Two switches sit one above the other, and their facing terminals must be joined in each outer phase. A third conductor leads off to the load from the same piece.

Put the datum midway between the terminals. Their M8 bolts are at 53.5 mm above and below, on faces in one plane, 20 mm wide. The load conductor's M8 bolt is on the same line, 30 mm from the middle: above it in one phase, below it in the other. I want one part number for both.

Current is 231 A, entering at either end and leaving at the load bolt. The next phase is 35 mm away, and 8 mm of air is required. Conical washers are 18 mm across; bolts are tightened to 17.5 N m. We use 1,000 a year, indoors.

Everything lies in one plane and on one line, so the link is a flat strip. Copper of 20 × 5 mm matches the terminals and carries 231 / 100 = 2.3 A/mm². It leaves 15 mm to a like strip in the next phase.

Three 9 mm holes take the M8 bolts. The load bolt's hole is 23.5 mm from the nearer end hole, so the 18 mm washers stay 5.5 mm apart. Current leaves at that bolt and need not squeeze past its hole.

The strip is 127 mm long, 10 mm past each end bolt. Turned by half a turn, it puts the load bolt below the middle instead of above. One part therefore serves both phases.

It is laser cut from plate with 2 mm corners, tumbled to remove burrs that would hold the joints open, and tinned against tarnish.

The part in FreeCAD (millimetres):

```python
"""Outer load link."""

import FreeCAD as App
import Part
from FreeCAD import Vector

bar_w = 20
bolt = 8
bolt_y = 54
lap = 10
Q3_HEIGHT = 594
Q2_HEIGHT = 379
BAR_T = 5
CLEAR = {4: 4.5, 5: 5.5, 6: 6.6, 8: 9, 10: 11}  # holes for screws
LOAD_PITCH = 30


def load_link(tee):
    """From Q3 down to Q2, with the load bar's bolt at tee."""
    half = (Q3_HEIGHT - Q2_HEIGHT) / 2 - bolt_y
    length = 2 * (half + lap)
    part = Part.makeBox(bar_w, length, BAR_T, Vector(-bar_w / 2, -length / 2, 0))
    corners = [e for e in part.Edges if abs(e.CenterOfMass.z - BAR_T / 2) < 1e-6]
    part = part.makeFillet(2, corners)
    for y in (-half, tee, half):
        part = part.cut(Part.makeCylinder(CLEAR[bolt] / 2, BAR_T + 2, Vector(0, y, -1)))
    return part


result = load_link(LOAD_PITCH)
Part.show(result)
```
